A robotic mower trims lawn edges with a small disc at its right side. Toes and wall must be kept off the blades, yet grass must reach them from the front.

Datum: the disc's axis; x forward, y outward, z from the ground with the deck at its highest.

- **Blades:** they sweep a radius of 72 mm at z = 75. A wall may stand at most 20 mm outside that circle.
- **Deck:** its flat underside is at z = 100. A 3.9 mm screw goes up at x = −12, y = 60. Another, which also holds a part below, goes up at x = 69, y = 59. From x = −60 forward, the deck's side wall stays within y = 81; behind x = −23 it hangs below the underside.
- **Front bosses:** two, facing forward at x = 125.6, z = 91, y = 17 and 52, for 3.9 mm screws.
- **Front wheel:** as it steers, its tyre sweeps back to x = 172.
- **Load:** if the mower drives the guard into a post, the drives push with about 200 N.

It scrapes along masonry daily and must be easy to see. Stay above z = 55. One per mower.

Daily scraping and sudden knocks call for a tough plastic that bends before it breaks, so the guard is moulded in unfilled PP, coloured red.

The side plate's outer face stands at y = 86, 14 mm outside the blades' circle, and its inner face clears them by more than 10 mm and the deck's side wall by 1.6 mm. It is 3.4 mm thick where it meets the ledge and thins downward for draft.

A 3 mm ledge lies under the deck and takes both upward screws. It starts at x = −22, just ahead of the hanging wall. In front, a 3 mm bar lies against the faces of the two bosses. A post pushes it onto them, so the screws there need not hold the 200 N.

Two fins, 3.2 mm thick, hang from the bar to z = 60. With the side plate they leave openings of 36 and 44 mm: grass passes, and a shoe is stopped more than 50 mm ahead of the blades. The fins end at x = 163, 9 mm short of the steered tyre.

The two holes in the bar point forward, so the mould needs side pins there.

The part in CadQuery (millimetres):

```python
"""Side guard. The red guard of the edge disc: side plate, ledge, and a front bar with two fins.

Drawn in the mower's frame: x forward from the rear axle, y to the left, z up from the ground.
The disc's axis stands at x = 212, y = -170, and outward is -y.
"""

import math
import cadquery as cq

WALL = 3
CLEAR = 4.4
SKIRT_Z = 60
SHOULDER_Z = 112
PLATE_Z = 100
GUARD_SCREW = (200, -230)
GRILLE_POSTS = [(153, -230), (281, -229)]
GUARD_Y, GUARD_FRONT_X, GUARD_FINS, GUARD_LUGS, GUARD_LUG_Z = -256, 340, (-207, -168), [(304, -222), (316, -187)], 91
GUARD_BAR_X, GUARD_LEDGE_X = GUARD_FRONT_X - 2.4, 190
GUARD_SIDE = [(153, 62, 3), (360, 62, 4), (371, 96.5, 8), (371, 101, 6), (356, 115, 8), (203, 115, 14), (154, 83, 5)]
GUARD_FIN = [(338.2, 84, 1), (344, 60, 3), (366, 60, 4), (375, 88.5, 8), (375, 93, 6), (362, 104, 8), (339, 104, 2)]


def oblong(x0, x1, y0, y1, r):
    return [(x1, y0, r), (x1, y1, r), (x0, y1, r), (x0, y0, r)]


GUARD_LUG_PLACES = [(y, GUARD_LUG_Z) for _, y in GUARD_LUGS]


def outline(workplane, corners, inset=0.0):
    """The closed wire through counter-clockwise corners (x, y, radius), drawn in by inset, on the workplane."""
    points, arcs = [cq.Vector(x, y, 0) for x, y, _ in corners], []
    for before, here, after, (_, _, r) in zip(points[-1:] + points, points, points[1:] + points[:1], corners):
        a, b = (here - before).normalized(), (after - here).normalized()
        turn = math.atan2(a.cross(b).z, a.dot(b))
        way, inward = math.copysign(1, turn), cq.Vector(-a.y - b.y, a.x + b.x, 0).normalized()
        tip, r = here + inward * (inset / math.cos(turn / 2)), max(r - way * inset, 0.3)
        run = r * math.tan(abs(turn) / 2)
        arcs.append((tip - a * run, tip + inward * (way * r * (1 / math.cos(turn / 2) - 1)), tip + b * run))
    start, middle, end = arcs[0]
    wire = workplane.moveTo(start.x, start.y).threePointArc(middle, end)
    for start, middle, end in arcs[1:]:
        wire = wire.lineTo(start.x, start.y).threePointArc(middle, end)
    return wire.close()


def drafted(corners, *levels):
    """A ruled loft of one outline through levels (z, inset)."""
    wires = [outline(cq.Workplane("XY", origin=(0, 0, z)), corners, inset).val() for z, inset in levels]
    return cq.Workplane(obj=cq.Solid.makeLoft(wires, True))


def guard_wall(profile, y0, y1):
    """An upright wall of this side profile, thickest at the underside of the ledge."""
    wall = drafted(oblong(100, 400, y0, y1, 0.5), (SKIRT_Z - 3, 0.4), (PLATE_Z - WALL, 0), (SHOULDER_Z + 5, 0.2))
    side = outline(cq.Workplane("XZ", origin=(0, y1 + 1, 0)), profile).extrude(y1 - y0 + 2)
    return wall.intersect(side)


front, inner = GUARD_FRONT_X - 1, GUARD_FINS[1] + 2.4
ledge = [(front, GUARD_Y + 2, 0.5), (front, GUARD_FINS[1], 0.5), (front + 12, GUARD_FINS[1], 0.3), (front + 3, inner + 0.2, 4), (front - 15, inner, 4), (front - 30, -231, 4), (296, -231, 4), (290, -220, 4), (GUARD_LEDGE_X, -220, 4), (GUARD_LEDGE_X, GUARD_Y + 2, 0.5)]
bar = oblong(GUARD_BAR_X, GUARD_BAR_X + WALL, GUARD_Y + 2, inner, 0.5)

guard = guard_wall(GUARD_SIDE, GUARD_Y, GUARD_Y + 3.4)
for y in GUARD_FINS:
    guard = guard.union(guard_wall(GUARD_FIN, y - 1.6, y + 1.6))
guard = guard.union(drafted(ledge, (PLATE_Z - WALL, 0), (PLATE_Z, 0.1)))
guard = guard.union(drafted(bar, (84, 0.15), (PLATE_Z - WALL, 0), (PLATE_Z + 3, 0.1)))

screw_holes = (
    cq.Workplane("XY", origin=(0, 0, PLATE_Z - 4))
    .pushPoints([GUARD_SCREW, GRILLE_POSTS[1]])
    .circle(CLEAR / 2)
    .extrude(5)
)
lug_holes = (
    cq.Workplane("YZ", origin=(GUARD_BAR_X - 1, 0, 0))
    .pushPoints(GUARD_LUG_PLACES)
    .circle(CLEAR / 2)
    .extrude(GUARD_FRONT_X + 2 - (GUARD_BAR_X - 1))
)

result = guard.cut(screw_holes).cut(lug_holes)
```
